- Covers an unused live terminal on the outside of an alternator, so that a dropped spanner can't short it to the housing.
- Datum: the outer face of the terminal's insulating washer, 19 mm across, in mm.
- On it lies a disc spring, 15 across and 0.9 high. Then come two M5 nuts, 8 across flats and 2.5 high each. The M5 stud ends at 9.0.
- The housing is faced flat to 20 mm across round the terminal.
- Goes on and comes off by hand, and must stay on when the engine shakes.
- Engine bay: 80 °C air, hot housing, salt spray.
- One for each alternator: 30,000 a year.

To hold without a fastener, the cap grips the nuts. Its bore is 8.5 mm and the nuts measure 9.2 mm across corners, so the rubber stretches about 9% there and stays loose over the flats. Silicone keeps that grip in the heat, and can be pulled off again.

The foot has a recess 15.4 mm across and 1.0 mm deep, which clears the disc spring and lets the rim sit flat on the washer. A 19.5 mm flange covers the washer's edge, fits within the faced area and gives fingers something to pull.

The inside is 9.3 mm high at the middle for the 9.0 mm stud; the rounded corner of the dome just rests on the stud's edge. Walls are about 2 mm. The cap is compression moulded, parted round the flange.

CAD program (FreeCAD, mm):

```python
"""Terminal cap. Stretched over the corners of the relay terminal's nuts. A recess in its flange clears the disc spring"""

import math

import FreeCAD as App
import Part
from FreeCAD import Vector

RELAY_DISC_OUTSIDE, RELAY_DISC_FITTED = 15, 0.9  # the disc spring under the nuts: across, and height as fitted


def section(*corners):
    """A half section through (radius, z) or (radius, z, corner radius), to revolve about Z."""
    points = [Vector(corner[0], 0, corner[1]) for corner in corners]
    arcs, ends = [], []
    for i, (x, z, *radius) in enumerate(corners):
        point = points[i]
        if not radius:
            arcs.append(None)
            ends.append((point, point))
            continue
        r = radius[0]
        back = (points[i - 1] - point).normalize()
        ahead = (points[(i + 1) % len(points)] - point).normalize()
        half = back.getAngle(ahead) / 2
        start = point + back * (r / math.tan(half))
        end = point + ahead * (r / math.tan(half))
        middle = point + (back + ahead).normalize() * (r / math.sin(half) - r)
        arcs.append(Part.Arc(start, middle, end).toShape())
        ends.append((start, end))

    edges = []
    for i, arc in enumerate(arcs):
        if arc:
            edges.append(arc)
        edges.append(Part.LineSegment(ends[i][1], ends[(i + 1) % len(ends)][0]).toShape())
    return Part.Face(Part.Wire(edges))


recess, depth = RELAY_DISC_OUTSIDE / 2 + 0.2, RELAY_DISC_FITTED + 0.1
cap = section(
    (4.25, depth),
    (recess, depth),
    (recess, 0),
    (9.75, 0, 0.8),
    (9.75, 2.2, 1),
    (6.5, 2.6, 1),
    (6.1, 11.3, 5.5),
    (0, 11.3),
    (0, 9.3),
    (4.1, 9.3, 3.2),
).revolve(Vector(0, 0, 0), Vector(0, 0, 1), 360)

result = cap
Part.show(result)
```
